Colour for the right wall of a wooden toy, and a cover for two 4.8 mm holes with screw heads sunk in them. From the drive shaft, x forward and y up in mm, those holes are centred at (−11.5, −19.1) and (5.8, −21.5), and the wall's corners are (−10.7, 19), (−18.9, −39.1), (−30.5, −37.4), (−54.2, −54.6), (−29.3, −54.6), (−10.8, −41.2), (−8.2, −22.8), (1.7, −24.2), (−1.1, −43.8), (7.4, −54.6), (25.9, −54.6), (19.7, −46.7), (22.4, −27.4), (9.8, −25.6) and (15.5, 15.3), all slightly rounded. A screw slit runs 3 mm down from the middle of the top edge. An 8.4 mm hub turns on the shaft, 0.7 mm off the wood. Children apply it by hand; 20,000 a year.

A child can't lay a sticker exactly edge to edge, so it follows the wall's outline 2 mm inside it, and 1 mm inside it along the column's two sides. A slightly crooked one then still shows a wooden border all round and has no overhanging edge to peel.

I use self-adhesive PVC film, 0.15 mm thick, kiss-cut with a steel-rule die. The shaft hole is 9 mm, wider than the 8.4 mm hub. If the film is laid off centre and reaches under the turning hub, it still leaves 0.55 mm there.

There are no holes over the two sunk screw heads, so the film hides them. Each 4.8 mm hole ends 2.1 mm from the column's side edge. With a 2 mm border the film would lap the wood there by just 0.1 mm, and a sticker laid 0.5 mm to one side would bare a 0.4 mm sliver of a hole. The border along both sides of the column is therefore 1 mm, which makes the lap 1.1 mm. A sticker laid up to 1 mm to one side still covers both holes and doesn't overhang the wood. At the top it stops 13 mm up the leaning column, 1.3 mm short of the slit.

The left wall's sticker is this one's mirror image, with 7 mm notches round the nuts of the same two screws. The notches end 12.25 mm from the column's middle, and with a 1 mm border the film would end there too, closing each notch with a thread of no width. I ask that sticker's designer to keep the 2 mm border along the column, so that the notches stay open; it has no sunk heads to hide.

Every corner is rounded, from 0.6 mm at the pointed ends of the feet to 5 mm at the top of the arch, because sharp corners of film lift first.

CAD program (CadQuery, mm):

```python
"""Right sticker."""

import math
import cadquery as cq

LEAN = 8
SHAFT_H = 54.6  # above the base
COLUMN_W = 26.5
SHELF_V = -24
SHELF_U = 26
KNEE_V = -43.5
SHOULDER_V = -41.3
SHOULDER_U = -25
ARCH_W = 10
ARCH_V = -23.7
ARCH_REAR_V = -42.3
TOE_ANGLE = 52
HEEL_ANGLE = 36
FILM = 0.15
BORDER = 2
SIDE_BORDER = 1  # along the column's two sides, so that the film laps the screw heads' holes by 1.1
STICKER_TOP_V = 13
STICKER_SHAFT_HOLE = 9


def column(u, v):
    """A point of the leaning column, in the side panel's own level coordinates."""
    lean = math.radians(LEAN)
    return (
        u * math.cos(lean) + v * math.sin(lean),
        v * math.cos(lean) - u * math.sin(lean),
    )


def down_to_base(point, angle):
    """Where a leg's edge that falls forward from point at this angle meets the base."""
    x, y = point
    return (x + (y + SHAFT_H) / math.tan(math.radians(angle)), -SHAFT_H)


# the column's sides move out first, so that the offset leaves only SIDE_BORDER there
SIDE_U = COLUMN_W / 2 + BORDER - SIDE_BORDER
TOP_V = STICKER_TOP_V + BORDER

# each corner before the offset, and the sticker's radius there
PANEL_CORNERS = [
    (column(-SIDE_U, TOP_V), 1.5),
    (column(-SIDE_U, SHOULDER_V), 1),
    (column(SHOULDER_U, SHOULDER_V), 1),
    (down_to_base(column(SHOULDER_U, SHOULDER_V), -HEEL_ANGLE), 0.6),
    (down_to_base(column(-ARCH_W / 2, ARCH_REAR_V), -HEEL_ANGLE), 1),
    (column(-ARCH_W / 2, ARCH_REAR_V), 1),
    (column(-ARCH_W / 2, ARCH_V), 5),
    (column(ARCH_W / 2, ARCH_V), 5),
    (column(ARCH_W / 2, KNEE_V), 1),
    (down_to_base(column(ARCH_W / 2, KNEE_V), TOE_ANGLE), 1),
    (down_to_base(column(SHELF_U, KNEE_V), TOE_ANGLE), 0.6),
    (column(SHELF_U, KNEE_V), 1),
    (column(SHELF_U, SHELF_V), 1),
    (column(SIDE_U, SHELF_V), 5),
    (column(SIDE_U, TOP_V), 1.5),
]

sticker = (
    cq.Workplane("XY")
    .polyline([corner for corner, _ in PANEL_CORNERS])
    .close()
    .offset2D(-BORDER, "intersection")
    .extrude(FILM)
)

upright = sticker.edges("|Z")
corners = [
    upright.edges(cq.selectors.NearestToPointSelector((x, y, FILM / 2))).val().Center().toTuple()
    for (x, y), _ in PANEL_CORNERS
]
for corner, (_, sticker_r) in zip(corners, PANEL_CORNERS):
    sticker = (
        sticker.edges("|Z")
        .edges(cq.selectors.NearestToPointSelector(corner))
        .fillet(sticker_r)
    )

result = sticker.faces(">Z").workplane(origin=(0, 0, 0)).hole(STICKER_SHAFT_HOLE)
```
